Each jaw of a grab swings on two of these, 74 degrees to and fro; that makes 600 a year.

Start at the outer face of the outer rib. That rib is 20 thick with a 60 mm bore. From 22.5 to 52.5 and from 57.5 to 87.5 come two bronze bushes of 60 mm bore, fixed in the frame. From 90 to 110 stands the inner rib, with a 50 mm bore. The pin goes in from outside, and tools reach behind the inner rib.

The frame loads the pin with 263 kN through the bushes, shared equally by the two ribs. The pin must turn with the jaw, so that only the bushes wear. Two 8 mm dowels stand 7.3 mm out of the outer rib's face, 38 mm from the axis on opposite sides. Grease has to reach the gap between the bushes from outside. The ribs must not be squeezed together. Rubble strikes the outer end.

The ribs are 90 mm apart between their middles and each carries 131.5 kN. The bushes' middles lie 27.5 mm inside those, so the pin bends with 3.6 kN m, or about 171 MPa at 59.9 mm. 42CrMo4 carries that and can be induction hardened where the bushes run. The pin is turned, then ground.

A shoulder 90.3 mm behind the head rests on the inner rib. A nut on the M24 end draws it tight there, while the head stays 0.3 mm clear of the outer rib, so the ribs aren't pulled together. The nut is only 36 mm across flats and would slip into the 50 mm bore, so a hardened washer, 60 mm across and 8 thick with a 25 mm hole, goes under it. Since the washer bridges the bore, the nut is tightened to 300 N m and no more. The 49.9 mm neck sees about 108 MPa.

The head is 90 mm across and 12 thick. Two 8.2 mm blind holes in its underside fit over the dowels and stop the pin from turning in the ribs. It also has two flats, 72 mm apart. The grease nipple sits 11 mm deep in the head, out of the rubble's reach, and a 6 mm cross hole leads out at 55 mm, between the bushes.

The model, in FreeCAD:

```python
"""Main pin. Its z runs inward from the head's underside, which lies 0.3 outside the outer rib's outer face."""

import FreeCAD as App
import Part
from FreeCAD import Vector

M24_D = 24  # major diameter
G18_D, G18_CORE = 9.728, 8.8  # major diameter, tap drill

RIB_T = 20
FORK_Y = 180
CHEEK_Y = 270
PIN_D = 60
PIN_PLAY = 0.1
PIN_LEAD = 3
PIN_HEAD_D = 90
PIN_HEAD_T = 12
PIN_HEAD_AF = 72
PIN_NECK_D = 50
PIN_THREAD_L = 37
KEY_R = 38
KEY_HOLE_D = 8.2
KEY_DEEP = 8
PIN_R, PIN_NECK_R = (PIN_D - PIN_PLAY) / 2, (PIN_NECK_D - PIN_PLAY) / 2
PIN_SHOULDER = CHEEK_Y - FORK_Y + 0.3  # the nut draws it against the inner rib (fork) and leaves the outer rib (cheek) free
PIN_NECK_END = PIN_SHOULDER + RIB_T - 2
PIN_L = PIN_SHOULDER + RIB_T + PIN_THREAD_L
PIN_GREASE_Z = CHEEK_Y + RIB_T / 2 - (CHEEK_Y + FORK_Y) / 2
GREASE_D, NIPPLE_SEAT_D, NIPPLE_SINK, NIPPLE_TAP = 6, 20, 11, 8
PIN_GREASE_DEEP = PIN_HEAD_T + PIN_GREASE_Z + GREASE_D


def half_section(*points):
    """The half section (radius, height) of a turned piece."""
    corners = [Vector(r, 0, z) for r, z in points]
    return Part.Face(Part.makePolygon(corners + corners[:1]))


def drilled(shape, places, *steps):
    """Sinks a stepped hole at the places. Each step is (diameter, depth); the last ends in the drill's point."""
    points, top = [(0, 0)], 0
    for d, depth in steps:
        points += [(d / 2, -top), (d / 2, -depth)]
        top = depth
    points.append((0, -top - 0.3 * steps[-1][0]))
    tool = half_section(*points).revolve(Vector(0, 0, 0), Vector(0, 0, 1), 360)
    for place in places:
        shape = shape.cut(tool.transformed(place.toMatrix()))
    return shape


KEYS = [(0, KEY_R), (0, -KEY_R)]  # as seen from the pin


def pin_end(r, z):
    """The two points of an 18 degree lead-in on a pin's end."""
    return [(r, z - PIN_LEAD), (r - PIN_LEAD / 3, z)]


MAIN_PIN = [(PIN_HEAD_D / 2 - 2, -PIN_HEAD_T), (PIN_HEAD_D / 2, 2 - PIN_HEAD_T), (PIN_HEAD_D / 2, 0), (PIN_R, 0),
            *pin_end(PIN_R, PIN_SHOULDER), (PIN_NECK_R, PIN_SHOULDER), *pin_end(PIN_NECK_R, PIN_NECK_END),
            (M24_D / 2, PIN_NECK_END), (M24_D / 2, PIN_L - 2), (M24_D / 2 - 2, PIN_L)]

part = half_section((0, -PIN_HEAD_T), *MAIN_PIN, (0, PIN_L)).revolve(Vector(0, 0, 0), Vector(0, 0, 1), 360)
for x in (PIN_HEAD_AF / 2, -PIN_HEAD_AF / 2 - PIN_HEAD_D):
    part = part.cut(Part.makeBox(PIN_HEAD_D, PIN_HEAD_D, PIN_HEAD_T, Vector(x, -PIN_HEAD_D / 2, -PIN_HEAD_T)))

# sunk nipple, and the grease's way to the room between the bushes
underside = App.Placement(Vector(0, 0, -PIN_HEAD_T), App.Rotation(Vector(1, 0, 0), 180))
part = drilled(part, [underside],
               (NIPPLE_SEAT_D, NIPPLE_SINK), (G18_D, NIPPLE_SINK + NIPPLE_TAP), (G18_CORE, PIN_GREASE_DEEP))
radial = App.Placement(Vector(0, PIN_D / 2, PIN_GREASE_Z), App.Rotation(Vector(1, 0, 0), -90))
part = drilled(part, [radial], (GREASE_D, PIN_D / 2))

part = drilled(part, [App.Placement(Vector(x, y, 0), App.Rotation()) for x, y in KEYS], (KEY_HOLE_D, KEY_DEEP))

result = part
Part.show(result)
```
